Water runs in along a square tube where it enters an electronics box on a wearer's back. We need a seal for each end, 2,000 a year.

Take the box's base plate as datum. The tube is 22 mm square with 4 mm corners. Its axis lies 16.8 mm above the plate and it is turned 40° about that axis. A moulded arch spans it: 35.9 mm wide inside at the plate, 30.7 mm at the top, 32.7 mm high, with 10.2 mm top corners. Under the arch a foam strip 1.5 mm thick lies on the plate. On the outer side stands a metal clamp, which the seal can lie against. Its face is flat from 8 mm off the tube's axis toward the wearer's feet to 19 mm off it toward the head; beyond that it rounds away with a 12 mm radius.

The tube doesn't move. The arch comes down over the seal when the box is closed, by hand and with four small screws, so it must close easily. Rain and splashes only, no pressure.

Nothing moves here and the box must close with little force, so a soft closed-cell foam collar is enough. It is die cut from 4 mm sheet with adhesive on one side, which holds it to the clamp's face while the cover goes on. The clamp's flat backs 27 mm of the collar's 38 mm width; the last 11 mm on one side stand by the foam's own stiffness until the arch closes round them.

The clamp lies against opposite faces of the collar at the two ends, and a collar turned over has its window 10° off the tube. So the same die cuts 1,000 a year with the adhesive up and 1,000 with it down, and the two kinds are marked left and right.

The outline follows the arch but is 0.8 mm larger at the roof and 0.8 to 1.0 mm larger at each side, so closing the box squeezes the foam against sides and roof. Its foot ends 0.6 mm above the plate and presses into the foam strip, which closes the corner where the two meet.

The window is a 21.4 mm square, turned by 40° like the tube. It is 0.6 mm smaller than the tube, so the collar is stretched on and grips all four sides. The tilted square nearly stands on its corner; 2.7 mm of foam is left below it and about 3 mm above. That is narrow, but the collar is held on every side once it is fitted.

The part in build123d (millimetres):

```python
"""Tube seal. Closed-cell foam, stretched over the square tube; it stands on the foam strip, and the cover's arch squeezes it.

Drawn flat: x across the arch, y up from the base plate, z along the tube.
"""

import math
from build123d import *

POD_LEAN = 40
ARM_REACH = 216  # serves only to work out ARM_DEPTH
BOX_Y = -122  # likewise


def sin(degrees):
    return math.sin(math.radians(degrees))


def cos(degrees):
    return math.cos(math.radians(degrees))


def tan(degrees):
    return math.tan(math.radians(degrees))


def polar(radius, degrees):
    return radius * cos(degrees), radius * sin(degrees)


ARM_DEPTH = BOX_Y + ARM_REACH * sin(POD_LEAN)  # the tube's axis above the base plate
BOX_WALL = 1.8
CLAMP_HIGH = 33
TUNNEL = [(20, -3), (17, CLAMP_HIGH + 1.5, 12)]  # the cover arches over the cross tube
TUBE = 22
TUBE_R = 4
TUBE_SEAL = 4
TUBE_SEAL_SQUEEZE = 0.8
TUBE_SEAL_FOOT = 0.6


def both_sides(half):
    """A closed list of corners (x, y[, radius]), symmetric about the y axis, from those at x >= 0."""
    return [*half, *((-p[0], *p[1:]) for p in reversed(half) if p[0])]


def inset(corners, by):
    """Corners (x, y[, radius]) of an anticlockwise outline, moved inward; radii follow."""
    out = []
    for before, here, after in zip([corners[-1], *corners], corners, [*corners[1:], corners[0]]):
        a, b = (Vector(here[:2]) - Vector(before[:2])).normalized(), (Vector(after[:2]) - Vector(here[:2])).normalized()
        p = Vector(here[:2]) + Vector(-a.Y - b.Y, a.X + b.X) * (by / (1 + a.dot(b)))
        out.append((p.X, p.Y, *(max(r - math.copysign(1, a.cross(b).Z) * by, 0.6) for r in here[2:])))
    return out


def outline(corners):
    """A face from corners (x, y[, radius])."""
    runs = []
    for before, here, after in zip([corners[-1], *corners], corners, [*corners[1:], corners[0]]):
        p = Vector(here[:2])
        a, b = (Vector(before[:2]) - p).normalized(), (Vector(after[:2]) - p).normalized()
        radius, half = here[2] if len(here) > 2 else 0, a.get_angle(b) / 2
        runs.append((p + a * (radius / tan(half)), p + (a + b).normalized() * (radius / sin(half) - radius), p + b * (radius / tan(half))) if radius else (p,))
    edges = []
    for run, following in zip(runs, [*runs[1:], runs[0]]):
        edges += [Edge.make_three_point_arc(*run)] if len(run) > 1 else []
        edges += [Edge.make_line(run[-1], following[0])] if (run[-1] - following[0]).length > 1e-6 else []
    face = Face(Wire(edges))
    return face if face.normal_at().Z > 0 else -face


def moved(corners, x=0, y=0):
    return [(p[0] + x, p[1] + y, *p[2:]) for p in corners]


def tube_square(size, radius):
    """The cross tube's section, seen along it from under its axis."""
    return moved([(*polar(size / math.sqrt(2), 45 + POD_LEAN + 90 * k), radius) for k in range(4)], y=ARM_DEPTH)


TUBE_SEAL_SHAPE = [(y, max(z, TUBE_SEAL_FOOT), *r) for y, z, *r in inset(both_sides(TUNNEL), BOX_WALL - TUBE_SEAL_SQUEEZE)]
TUBE_SEAL_HOLE = tube_square(TUBE - 0.6, TUBE_R - 0.3)

with BuildPart() as seal:
    with BuildSketch():
        add(outline(TUBE_SEAL_SHAPE))
        add(outline(TUBE_SEAL_HOLE), mode=Mode.SUBTRACT)
    extrude(amount=TUBE_SEAL)

result = seal.part
```
